Background: the overhanging end of each slat on a welding table stands on a telescopic leg. This is the leg's sliding lower half.

Heights are above the floor, with the table at its 950 setting.

- The outer sleeve has a 52 mm square bore with 4 mm corners. Its lower end is at 265, its cross holes for M12 bolts at 295, 395 and 495, and a cap closes it at 923.
- The sleeve moves from 100 down to 200 up, in steps of 50. Two bolts hold each step.
- Each bolt's bush presses this part against the sleeve's far wall with 10 kN.
- A threaded plug for the foot closes the lower end, at 59.
- Load: 2.7 kN down, with 200 kg on the slat's tip.
- 2,400 a year.

Stock 50 x 50 x 4 tube in S235 slides in the 52 bore and needs only sawing and drilling. One bolt alone would bear on its two walls with 2,700 / (2 x 4 x 12) = 28 MPa.

The length follows from the lowest step. The cap then stands at 823, and a top end at 820 leaves 3 of overtravel so that the bolts go in freely. From 59 that makes 761. At the highest step 355 is still inside the sleeve.

Nine 13 mm holes, 50 apart, start at 236.5 from the lower end. One more at 136.5 lets the lowest step use bolts 200 apart. The step above it has to make do with 100. All holes sit 0.5 high, because the sleeve's weight takes up the bolts' play. How far 10 kN dents the wall is to be tested.

The model, in build123d:

```python
"""Support inner. It stands on z = 0, which is 59 above the floor."""

from build123d import *

WORK_HEIGHT = 950
SLAT_THICK = 15
M12 = 12
TUBE_HOLE = 13
INNER_TUBE = 50
TUBE_RADIUS = 8
WALL = 4
CAP_THICK = 12
PLUG_PROUD = 5
SUPPORT_SLEEVE_Z = 265
LEG_PLUG_Z = 54
BOLT_EDGE, BOLT_SPAN = 30, 200
HEIGHT_STEP, HEIGHT_DOWN, HEIGHT_UP = 50, 100, 200  # work height 850 to 1150
OVERTRAVEL = 3  # under the lowest step, so that its bolts go in
SLAT_Z = WORK_HEIGHT - SLAT_THICK
SUPPORT_INNER_Z = LEG_PLUG_Z + PLUG_PROUD
LOWEST = -HEIGHT_DOWN - OVERTRAVEL  # here the tube's top end butts against the sleeve's cap
SUPPORT_INNER_LENGTH = SLAT_Z - CAP_THICK + LOWEST - SUPPORT_INNER_Z
BOLT_PLAY = (TUBE_HOLE - M12) / 2  # taken up by the table's weight
STEPS = range(0, BOLT_SPAN + HEIGHT_UP + 1, HEIGHT_STEP)
SUPPORT_INNER_HOLES = [SUPPORT_SLEEVE_Z + BOLT_EDGE + BOLT_PLAY + z - SUPPORT_INNER_Z for z in (-HEIGHT_DOWN, *STEPS)]
size = INNER_TUBE
length = SUPPORT_INNER_LENGTH
holes = SUPPORT_INNER_HOLES

with BuildPart() as tube:
    with BuildSketch():
        RectangleRounded(size, size, TUBE_RADIUS)
        offset(amount=-WALL, mode=Mode.SUBTRACT)
    extrude(amount=length)
    for z in holes:
        with Locations(Plane.XZ * Pos(0, z)):
            Cylinder(TUBE_HOLE / 2, size, mode=Mode.SUBTRACT)

result = tube.part
```
